This flange ends an adjustable ultra-high-vacuum connector baked at 200 °C; 300 are needed a year. From its sealing face, z = 0, it meets a DN40 CF port: recess 48.3 mm, sealing edge on 41.9 mm, six M6 bolts on 58.7 mm. A 316L tube, 42.3 mm outside and 38 mm inside, enters from behind to z = 4.7 and is welded in; its collar starts at z = 23.7, and the bolts' nuts need 10 mm in front of that. Six radial M5 screws at z = 8.3 carry struts, up to 200 N each, acting 43.5 mm from the axis. They form pairs 24 degrees wide, centred between bolt holes, 120 degrees apart; they reach in to 27.5 mm from the axis, and their 8 mm spacers seat at 34.5 mm. Three radial 4 mm jig pins locate it midway between pairs. No lathe in the shop can finish the sealing edge's flank.

The flange must seal, take a weld and carry six side-loaded screws. It is turned from 316L bar in two chuckings, then drilled and milled.

At 12.7 mm thick it leaves 11 mm for the nuts. The socket is 42.4 mm, a slip fit, and stops at z = 4.7. The bore in front of it is 40 mm, so the tube's end shows as a 1 mm step that can be welded from inside.

The outside is 69.5 mm, so a spot face at 34.5 mm just cleans up over its full 8.2 mm. The M5 holes are drilled 11 mm deep at full width, and a 118-degree drill's point goes 1.3 mm further, which leaves 1 mm of metal before the socket; they are tapped 9.5 mm. They pass between the bolt holes. Three small flats with 4.2 mm holes take the jig's pins.

The sealing edge lies 0.65 mm below the face, safe from knocks. It is milled last, as no lathe tool gets there.

The part in OpenSCAD (millimetres):

```openscad
// Flange. The sealing face lies on z = 0.

$fn = 96;
eps = 0.01;

FLANGE_D = 69.5;
FLANGE_T = 12.7;
FLANGE_BORE = 40;
EDGE = 0.2;
BOLT_D = 6.4;
BOLT_CIRCLE = 58.7;
BOLTS = 6;
RECESS_D = 48.3;
RECESS_FLOOR = 1.2;
KNIFE_D = 41.9;
KNIFE_TIP = 0.65;
KNIFE_FLANK = 20;
KNIFE_BACK = 70;
WALL_DEPTH = KNIFE_TIP + (RECESS_D - KNIFE_D) / 2 * tan(KNIFE_FLANK);
KNIFE_FOOT_D = KNIFE_D - 2 * (RECESS_FLOOR - KNIFE_TIP) / tan(KNIFE_BACK);
ROOT_R = 0.75;  // between flank and wall, clear of the gasket
SOCKET_Z = 4.7;  // the neck bottoms here, in a socket
FLAT_R = 34;
JIG_DEPTH = 6;  // a plain hole in each flat takes a pin of the welding jig
PIVOT_Z = 8.3;
PAIR_ANGLE = 24;
SEAT_R = 34.5;  // spot faces under the spacers
SEAT_D = 8.2;
PAIRS = [90, 210, 330];
FLATS = [for (a = PAIRS) a - 60];
PIVOTS = [for (a = PAIRS, side = [-1, 1]) a + side * PAIR_ANGLE / 2];
THREAD = 5;
CORE_D = 4.2;
TAP_DEPTH = 9.5;  // with the tap's lead; blind, short of the neck's socket
CORE_DEPTH = 11;
NECK_D = 42.4;
SPACER_L = 5;

// A place on the flange's rim, its z pointing outward.
module rim(angle, radius) {
    rotate([0, 0, angle])
        translate([radius, 0, PIVOT_Z])
            rotate([0, 90, 0])
                children();
}

// A blind hole down from z = 0.
module hole(d, depth) {
    translate([0, 0, -depth])
        cylinder(d = d, h = depth + eps);
}

module blank_profile() {
    r = FLANGE_D / 2;
    polygon([
        [FLANGE_BORE / 2, 0],
        [r - EDGE, 0],
        [r, EDGE],
        [r, FLANGE_T - EDGE],
        [r - EDGE, FLANGE_T],
        [FLANGE_BORE / 2, FLANGE_T]
    ]);
}

// gasket seat and knife edge
module recess_profile() {
    root_x = RECESS_D / 2 - ROOT_R;
    root_z = WALL_DEPTH - ROOT_R / tan((90 - KNIFE_FLANK) / 2);
    steps = 8;
    polygon(concat(
        [[0, -eps], [RECESS_D / 2, -eps]],
        [for (i = [0:steps])
            let (a = i * (90 + KNIFE_FLANK) / steps)
            [root_x + ROOT_R * cos(a), root_z + ROOT_R * sin(a)]],
        [[KNIFE_D / 2, KNIFE_TIP],
         [KNIFE_FOOT_D / 2, RECESS_FLOOR],
         [0, RECESS_FLOOR]]
    ));
}

module flange() {
    difference() {
        rotate_extrude($fn = 240)
            difference() {
                blank_profile();
                recess_profile();
                translate([0, SOCKET_Z])
                    square([NECK_D / 2, FLANGE_T - SOCKET_Z + eps]);
            }

        for (i = [0:BOLTS - 1])
            rotate([0, 0, i * 360 / BOLTS])
                translate([BOLT_CIRCLE / 2, 0, -eps])
                    cylinder(d = BOLT_D, h = FLANGE_T + 2 * eps);

        for (a = FLATS)
            rim(a, FLAT_R) {
                translate([-FLANGE_D / 2, -FLANGE_D / 2, 0])
                    cube([FLANGE_D, FLANGE_D, FLANGE_D / 2]);
                hole(CORE_D, JIG_DEPTH);
            }

        for (a = PIVOTS)
            rim(a, SEAT_R) {
                cylinder(d = SEAT_D, h = SPACER_L);
                hole(CORE_D, CORE_DEPTH);
                hole(THREAD, TAP_DEPTH);
            }
    }
}

flange();
```
